On a short banner bar that never comes apart, a clamp hook has to be fixed in line with a tube. From the hook's flat end face, which is 25.4 mm square with a central hole 10 mm wide and 10 mm deep, the tube begins 8 mm away; it is 25.4 mm outside and 19.05 mm inside. The hook holds its support 45 mm behind the face. A step on the bar loads each end with 400 N across its axis. The bar is made from weldable aluminium, used indoors, and needs one such link at each end: 400 a year.

The joint is permanent, so both sides are welded and the piece only has to centre the parts and give the welds solid metal. It is turned from 1 in 6061-T6 bar.

A collar of the full 25.4 mm diameter fills the 8 mm between hook and tube. On the hook's side it has a 2 mm bevel for the weld and a pilot, 9.8 mm in diameter and 8 mm long, that finds the hook's hole. On the other side a shank of 18.6 mm enters the tube by 25 mm. Its 0.45 mm of play lets it slip into an unreamed bore, and the weld takes up the rest. Pilot and shank both have a 1 mm lead-in.

At the tube's end the moment is 400 x 53 = 21 Nm. The weld carries it, since the shank is loose in the bore and only centres the tube and backs the weld's root. Fused through the tube's wall, the weld has a section modulus of 1100 mm³ and sees 19 MPa, where welded 6061 yields at some 80 MPa. The shank is turned and parted off first, then the pilot is turned.

The part in CadQuery (millimetres):

```python
"""End plug."""

import cadquery as cq

INCH = 25.4
CHORD_D = INCH
CHORD_R = CHORD_D / 2
LEAD_IN = 1
PLUG_D, PLUG_IN = 18.6, 25
PILOT_D = 9.8
PILOT_L = 8
WELD_BEVEL = 2
COLLAR_L = 8


def hook_stem(length):
    """1 in bar with a pilot and a bevel for the weld; z = 0 is the face that bears on the hook."""
    return (
        cq.Workplane("XY")
        .circle(CHORD_R)
        .extrude(length)
        .faces("<Z")
        .edges()
        .chamfer(WELD_BEVEL)
        .faces("<Z")
        .workplane()
        .circle(PILOT_D / 2)
        .extrude(PILOT_L)
        .faces("<Z")
        .edges()
        .chamfer(LEAD_IN)
    )


result = (
    hook_stem(COLLAR_L)
    .faces(">Z")
    .workplane()
    .circle(PLUG_D / 2)
    .extrude(PLUG_IN)
    .faces(">Z")
    .edges()
    .chamfer(LEAD_IN)
)
```
